A robot's camera mast has a tube that slides up and down in a fixed one. Someone sets the height by hand, with a hex key. This part sits on top of the fixed tube, guides the sliding one and clamps it.

Heights in mm from the fixed tube's top:
- fixed tube: turned to 44.6 outside over its top 25, with a 5.2 hole for a guide screw at −14
- sliding tube: 40 outside, 200 of travel, with a lengthwise slot on the same side as that hole; the guide screw runs in it and ends the travel
- a split brass ring, 44.4 outside and 19 high, stands on the fixed tube round the sliding one, its slit toward the guide screw; it must be pressed inward and must not ride up
- the camera's lead hangs down to 79 with the mast at its lowest

The mast stands in the rain and shakes as the robot drives. 100 a year.

The ring has to be squeezed from outside and kept from climbing, so the collar encloses it. One bore of 44.7 mm runs over the top 24 mm of the fixed tube, where it is bonded, and on over the ring. Above the ring it narrows to 40.5 mm for 7 mm. That lip holds the ring down and guides the sliding tube with 0.5 mm of play.

Three M5 threads, 9 mm above the tube's end, point at the ring from the three sides away from its slit. The screws press on brass, so they don't dent the tube. A fourth M5 thread, 14 mm below the end, takes the guide screw.

The outside is 56 mm, which leaves a wall of 5.6 mm, or seven turns of M5. At the top it steps in to 52 mm. The whole collar is 50 mm high. It is turned from thick 6061 tube, drilled and tapped, and anodised black.

The model, in build123d:

```python
"""Mast collar. z is the height above the floor: the fixed tube's top lies at z = 636, and the guide screw's side is +y."""

from functools import cache
from build123d import *

LEAD_IN = 0.5
UPPER_D = 40
MAST_Z = (318, 636)
COLLAR_D = 56
COLLAR_Z = (612, 662)
CLAMP_Z = 645
GUIDE_PIN_Z = 622
MAST_SEAT = 44.6
SEAT_FIT = 0.1
MAST_PLAY = 0.5
CLAMP_RING = (44.4, 19)
X, Y, Z = Vector(1, 0, 0), Vector(0, 1, 0), Vector(0, 0, 1)
BASE = (Align.CENTER, Align.CENTER, Align.MIN)


def holes(points, way, d, depth):
    """Round holes that start at the points and run along way."""
    with Locations(*[Location(Plane(p, z_dir=way)) for p in points]):
        Cylinder(d / 2, depth, align=BASE, mode=Mode.SUBTRACT)


def outline(points, plane=Plane.XY):
    """A sketch through corners (x, y), or (x, y, radius) where a corner is rounded."""
    if sum(a[0] * b[1] - b[0] * a[1] for a, b in zip(points, points[1:] + points[:1])) < 0:
        points = points[::-1]
    with BuildSketch(plane, mode=Mode.PRIVATE) as sketch:
        Polygon(*[p[:2] for p in points], align=None)
        for x, y, radius in [p for p in points if len(p) == 3]:
            fillet(sketch.vertices().sort_by_distance((x, y, 0))[0], radius)
    return sketch.sketch


def half_section(points, edge=LEAD_IN):
    """The (radius, z) section of a turned piece, listed anticlockwise, with its outside corners chamfered as lead-ins."""
    corners = []
    for before, point, after in zip(points[-1:] + points[:-1], points, points[1:] + points[:1]):
        a, p, b = Vector(before[:2]), Vector(point[:2]), Vector(after[:2])
        square = abs((p - a).dot(b - p)) < 1e-6 and (p - a).cross(b - p).Z > 0
        if edge and square and len(point) == 2 and p.X > 0 and min((p - a).length, (b - p).length) > 2.1 * edge:
            corners += [tuple(p + (q - p).normalized() * edge)[:2] for q in (a, b)]
        else:
            corners.append(point)
    return outline(corners, Plane.XZ)


CLAMP_WAYS = (-Y, X, -X)


@cache
def make_mast_collar():
    (z0, z1), r, seat, guide = COLLAR_Z, COLLAR_D / 2, (MAST_SEAT + SEAT_FIT) / 2, (UPPER_D + MAST_PLAY) / 2
    shoulder = MAST_Z[1] + CLAMP_RING[1]
    with BuildPart() as collar:
        revolve(half_section([(seat, z0), (r, z0), (r, CLAMP_Z + 7), (r - 2, CLAMP_Z + 9), (r - 2, z1), (guide, z1), (guide, shoulder), (seat, shoulder)]))
        for way in CLAMP_WAYS:
            holes([way * r + Z * CLAMP_Z], -way, 5, 8)
        holes([(0, r, GUIDE_PIN_Z)], -Y, 5, 8)
    return collar.part


result = make_mast_collar()
```
